Eight M12 screws and a grease plug sit in a round well in a robot's lower arm, at the shoulder. They need a cover that a fitter can take off for greasing.

Requirements:
- The well is 113 in diameter. Round it is a flat seat, machined to 134.
- Four M4 threads lie in the seat on a 122.5 circle, evenly spaced.
- The screw heads end 2 mm below the seat.
- A cable conduit passes in front, so cover and fastenings together may stand no more than 5 mm off the seat.
- A push of 200 N by hand on the middle must not reach the screw heads.
- It keeps out spatter and dust; the grease is sealed by its own plug.
- It moves with the arm, so it should be light.
- 300 a year.

The cover only keeps dirt out and takes a hand's push, so I use a plain disc of 2 mm 5052 aluminium, laser-cut, tumbled and painted.

Its diameter is 132, which drops into the 134 seat with 1 mm all round and rests on a 9.5 mm rim. The four 4.5 mm holes leave 2.5 mm of metal to the edge, enough for screws that carry almost nothing.

The thickness stands the push. A simply supported 113 disc, 2 mm thick, gives about 0.6 mm under 200 N at its centre, against 2 mm to the screw heads. With low button heads of 2.2 mm the whole stands 4.2 mm off the seat, inside the 5 allowed.

The part in build123d (millimetres):

```python
"""Shoulder cap."""

import math
from functools import cache
from typing import NamedTuple
from build123d import *

STOCK = 3  # machining stock on castings
LEAD_IN = 0.5
CLEAR = {3: 3.4, 4: 4.5, 5: 5.5, 6: 6.6, 8: 9, 10: 11, 12: 13.5, 16: 18}
NEAR = (0, -1, 0)
FAR = (0, 1, 0)
FRONT = (1, 0, 0)
BACK = (-1, 0, 0)
CENTRE = [(0, 0)]


def face(normal, x=0, y=0, z=0):
    """The plane through a point that looks along one of the six ways; its own x is the piece's x, or y on ends."""
    return Plane((x, y, z), x_dir=FAR if normal in (FRONT, BACK) else FRONT, z_dir=normal)


def polar(r, degrees):
    return r * math.cos(math.radians(degrees)), r * math.sin(math.radians(degrees))


def ring(pcd, count, start=None):
    """A screw circle; it straddles the axes unless a start angle is given."""
    return [polar(pcd / 2, (180 / count if start is None else start) + 360 * k / count) for k in range(count)]


class Holes(NamedTuple):
    """Round features sunk into a face, from `over` above it to `depth` below.
    kind: through, sink (through, countersunk by its lead), tap (blind), tap through, ream (blind), spot (flat floor), bore (milled), seat (a fit, with a lead-in) or slot (from one place to the other)."""

    face: Plane
    at: list
    d: float
    depth: float
    kind: str = "through"
    over: float = 0
    lead: float = LEAD_IN


class Cycloid(NamedTuple):
    """A two-stage cycloidal reducer with its own angular-contact bearings; heights from the flange's seat toward the output."""

    od: float
    flange: float
    pcd: float
    screw: int
    body: float
    spigot: float
    front: float
    out_d: float
    out_z: float
    out_pcd: float
    out_screw: int
    dowel: float
    gear: float
    sleeve: float
    seal: float
    cord: float
    motor_z: float


BIG_RV = Cycloid(184, 18, 168, 8, 150, 26, 34, 126, 42, 92, 12, 10, 22, 40, 62, 3, 158)
RV_OUT_SCREWS = 8
RV_PILOT = 4
PIN_IN = 12
SHOULDER_Y = -78
SHOULDER_OUT_Y = SHOULDER_Y - BIG_RV.out_z
SHOULDER_RECESS = ((0, 0), 69, (-28, 95), 44, -158)  # two round ends and the floor
CAP_T = 2


def arm_joint(rv, z, out_y, floor, web, well, cap):
    """The machining at one end of the lower arm: toward the reducer, in the recess, and between them the way to the reducer's grease outlet."""
    boss, seat, screws = face(FAR, 0, out_y + RV_PILOT, z), face(NEAR, 0, floor, z), ring(rv.out_pcd, RV_OUT_SCREWS)
    return dict(boss=Holes(boss, CENTRE, rv.out_d + 32, 0, "bore", 2 * STOCK), pilot=Holes(boss, CENTRE, rv.out_d, RV_PILOT, "seat"),
                screws=Holes(face(FAR, 0, out_y, z), screws, CLEAR[rv.out_screw], web), dowel=Holes(face(FAR, 0, out_y, z), ring(rv.out_pcd, 1, 0), rv.dowel, PIN_IN, "ream"),
                floor=Holes(seat, CENTRE, cap + 2, 0, "bore", STOCK), well=Holes(seat, CENTRE, well, out_y - web - floor, "bore"),
                cap=Holes(seat, ring((well + cap) / 2, 4), 4, 8, "tap"), outlet=Holes(face(FAR, 0, out_y, z), CENTRE, 20, web))


SHOULDER_CAP_D = 132
ARM_SHOULDER = arm_joint(BIG_RV, 0, SHOULDER_OUT_Y, SHOULDER_RECESS[4], 22, 113, SHOULDER_CAP_D)


def prism(outline, at, height, mode=Mode.ADD):
    return extrude(at * outline, height, dir=at.z_dir, mode=mode)


@cache
def cap_outline(d, screws):
    with BuildSketch() as outline:
        Circle(d / 2)
        with Locations(*screws):
            Circle(CLEAR[4] / 2, mode=Mode.SUBTRACT)
    return outline.sketch


with BuildPart() as cap:
    prism(cap_outline(SHOULDER_CAP_D, tuple(ARM_SHOULDER["cap"].at)), Plane.XY, CAP_T)

result = cap.part
```
